We need the shelf for a nitrogen-purged dry cabinet. It holds 80 kg of boxes spread evenly; size it for 100 kg (981 N). Take x from the cabinet's middle and y backward from its front frame.

Five clips with level tops carry it, each 26 mm wide and reaching 24 mm inward. Four hang on side uprights, whose faces are at x = ±578, centred at y = 130 and 565. One hangs at x = 0 on the rear upright, face at y = 626.8. Door latches sweep back to y = 31.3 when a door is pressed in, so the shelf must not creep forward.

Two hat ribs, 72 mm wide and 17.2 mm deep, go underneath, centred at y = 229 and 429. Gas must sink through the shelf. It goes in through an opening of 1,100 x 464 mm and may be tilted. Surfaces are wiped with isopropanol and may not hold charge. We take 2,000 a year.

The load gives a bending moment of 981 x 1.152 / 8 = 141 N·m. I fold a pan of 1,152 x 590 x 20 mm from 1.2 mm stainless 304, which conducts charge and has no paint to scrape off. With the ribs I estimate 55 MPa against a yield of 205 MPa, to be proof-loaded.

The pan's 20 mm depth hides the ribs, which end at 18.4 mm. Tilted by 20 degrees, the shelf measures 1,091 x 417 mm and passes the opening.

Front and rear walls have 12 mm lips, and the rear lip lies on the rear clip. The end walls reach 4 mm lower, with 28 mm notches that straddle the side clips. Without these, only friction would keep the shelf from sliding into the latches.

Sixty 16 mm holes pass the gas. Their rows leave 6 mm beside the rib flanges. All are alike, so a turret punch makes them before folding.

The part in build123d (millimetres):

```python
"""Shelf, drawn upside down: its top face is z = 0, y runs forward, and the origin lies at the cabinet's x = 0, y = 329."""

from build123d import *

WALL = 1.2
RELIEF_T, CORNER_GAP = 2.5, 0.15  # at folded corners: relief in thicknesses, gap in mm
UPRIGHT_YS = (130, 565)
CLIP_W = 26
SHELF_L, SHELF_W, SHELF_H, SHELF_Y = 1152, 590, 20, 329
SKIRT, SKIRT_NOTCH, NOTCH_YS = 4, CLIP_W + 2, [SHELF_Y - y for y in UPRIGHT_YS]  # the end walls straddle the clips
SHELF_HOLE = 16
SHELF_PITCH = (120, 100)
SHELF_HOLES = (10, 6)
UP = (Align.CENTER, Align.CENTER, Align.MIN)
CUT = Mode.SUBTRACT


def folded(corners, t, length, plane, radii=None):
    """A bent strip, centred on the plane. The sheet lies left of the corners; inside radii are t unless given."""
    right = [Vector(c) for c in corners]
    normals = [Vector(a.Y - b.Y, b.X - a.X).normalized() for a, b in zip(right, right[1:])]
    left = [p + (m + n) * t / (1 + m.dot(n)) for p, m, n in zip(right, normals[:1] + normals, normals + normals[-1:])]
    with BuildPart() as strip:
        with BuildSketch(plane.offset(-length / 2)) as section:
            Polygon(*right, *left[::-1], align=None)
            for k, r in enumerate(radii or [t] * (len(right) - 2), 1):
                inner, outer = (left, right) if normals[k - 1].cross(normals[k]).Z > 0 else (right, left)
                fillet(section.vertices().sort_by_distance(inner[k])[0], r)
                fillet(section.vertices().sort_by_distance(outer[k])[0], r + t)
        extrude(amount=length, dir=plane.z_dir)
    return strip.part


def trough(w, h, lip=0):
    """Corners of a U that stands on its web, or of a C with lips."""
    corners = [(-w / 2, h), (-w / 2, 0), (w / 2, 0), (w / 2, h)]
    return [(lip - w / 2, h), *corners, (w / 2 - lip, h)] if lip else corners


def tray(l, w, h, t, lip=0, skirt=0):
    """A pan on z = 0 with four walls, lips along l, ends higher by skirt, and relieved corners as they leave the brake."""
    with BuildPart() as pan:
        for corners, length, plane in ((trough(w, h, lip), l, Plane.YZ), (trough(l, h + skirt), w, Plane.XZ)):
            with BuildPart():
                add(folded(corners, t, length - 2 * (t + CORNER_GAP), plane))
                with Locations(plane.offset(-length / 2), plane.offset(length / 2)):
                    Box(l + w, 2 * RELIEF_T * t, 2 * RELIEF_T * t, mode=CUT)
    return pan.part


with BuildPart() as shelf:
    add(tray(SHELF_L, SHELF_W, SHELF_H, WALL, lip=12, skirt=SKIRT))
    with GridLocations(*SHELF_PITCH, *SHELF_HOLES):
        Hole(SHELF_HOLE / 2)
    with Locations(*[(0, y, SHELF_H) for y in NOTCH_YS]):
        Box(SHELF_L, SKIRT_NOTCH, SKIRT, align=UP, mode=CUT)

result = shelf.part
```
